Two people carry an empty bench cleaning machine of up to 20 kg by one handle on each end, four bare fingers reaching in from below, and either handle alone must hold 200 N upward. It sits on a flat, vertical wall of 1 mm steel sheet with two 4.5 mm holes, 114 mm apart on a level line, and screws can be driven only from inside the case. Warm water with mild alkaline detergent splashes over it, and 8,000 are needed a year.

At 8,000 a year a mould pays, and glass-filled nylon, PA6-GF30, suits a loaded grip that gets splashed. I make the handle a hood, 140 × 40 mm and 27 mm deep, closed on top and open below for the fingers. The mouth is 96 mm wide at the wall and 24 mm deep.

The mouth runs right to the wall face, so a plain core forms it and the mould needs no slide. The sides have 4° of draft and are 3 mm thick. The front edges are rounded to 5 mm. The mouth cuts into that rounding 24 mm from the wall, and by itself would leave a sharp edge of about 66° along the bottom of the front, just where bare fingers take the load. So I round that edge to 1.4 mm. A radius of 1.5 mm would take up the whole 3 mm of the front and leave nothing of the 5 mm rounding there.

Two 9 mm bosses take 4.2 mm tapping screws from inside the case. Their 3.4 mm pilots run 23.5 mm deep, which keeps the plastic around them close to the wall thickness. With the load on the lowest line of the front, 25.4 mm from the wall, the hood pivots on its top edge, 20 mm above the screws: 200 × 25.4 / 20 / 2 = 127 N on each. The lift also bends each boss: 100 × 24 / 85 mm³ = 28 MPa at its root.

The model, in FreeCAD:

```python
"""Side handle. A hood that the fingers enter from below.

The case wall is the plane z = 0, with the origin midway between the screws.
+Y is up on the machine and +Z points out from the wall.
"""

import math

import FreeCAD as App
import Part
from FreeCAD import Vector

GRIP_L = 140
GRIP_H = 40
GRIP_OUT = 27
GRIP_R = 10
GRIP_WALL, GRIP_DRAFT, GRIP_EDGE, GRIP_MOUTH = 3, 4, 5, 96
GRIP_SCREW_X, GRIP_BOSS, GRIP_PILOT, GRIP_PILOT_DEEP = 57, 9, 3.4, 23.5
GRIP_LIP = 1.4  # must stay under half of GRIP_WALL


def edges_at(part, z):
    return [e for e in part.Edges if abs(e.BoundBox.ZMin - z) + abs(e.BoundBox.ZMax - z) < 1e-3]


def rounded_rectangle(length, width, radius, z):
    x, y = length / 2 - radius, width / 2 - radius
    centres = [Vector(x, y, z), Vector(-x, y, z), Vector(-x, -y, z), Vector(x, -y, z)]
    arcs = [
        Part.makeCircle(radius, c, Vector(0, 0, 1), 90 * i, 90 * (i + 1))
        for i, c in enumerate(centres)
    ]
    edges = []
    for i, arc in enumerate(arcs):
        before = arcs[i - 1]
        edges.append(Part.makeLine(before.valueAt(before.LastParameter), arc.valueAt(arc.FirstParameter)))
        edges.append(arc)
    return Part.Wire(edges)


def grip_block(inset):
    height = GRIP_OUT - inset
    wires = []
    for z in (0, height):
        d = inset + z * math.tan(math.radians(GRIP_DRAFT))
        wires.append(rounded_rectangle(GRIP_L - 2 * d, GRIP_H - 2 * d, GRIP_R - d, z))
    block = Part.makeLoft(wires, True, True)
    return block.makeFillet(GRIP_EDGE - inset, edges_at(block, height))


def grip_mouth():
    wires = []
    for z in (0, GRIP_OUT - GRIP_WALL):
        d = z * math.tan(math.radians(GRIP_DRAFT))
        x = GRIP_MOUTH / 2 - d
        y1, y2 = -GRIP_H * 3 / 4 + d, -GRIP_H / 4 - d
        wires.append(Part.makePolygon([
            Vector(-x, y1, z), Vector(x, y1, z), Vector(x, y2, z), Vector(-x, y2, z), Vector(-x, y1, z),
        ]))
    return Part.makeLoft(wires, True, True)


handle = grip_block(0).cut(grip_block(GRIP_WALL).fuse(grip_mouth())).removeSplitter()
screws = [Vector(-GRIP_SCREW_X, 0, 0), Vector(GRIP_SCREW_X, 0, 0)]
bosses = [Part.makeCone(GRIP_BOSS / 2, GRIP_BOSS / 2 + 0.3, GRIP_OUT - GRIP_WALL, p) for p in screws]
handle = handle.multiFuse(bosses).removeSplitter()
handle = handle.makeFillet(1, [e for e in edges_at(handle, GRIP_OUT - GRIP_WALL) if e.isClosed()])
# The lowest edge of the front, where the fingers take the load
lip = min(edges_at(handle, GRIP_OUT - GRIP_WALL), key=lambda e: e.CenterOfMass.y)
handle = handle.makeFillet(GRIP_LIP, [lip])
for p in screws:
    handle = handle.cut(Part.makeCone(GRIP_PILOT / 2, GRIP_PILOT / 2 - 0.22, GRIP_PILOT_DEEP, p))

result = handle
Part.show(result)
```
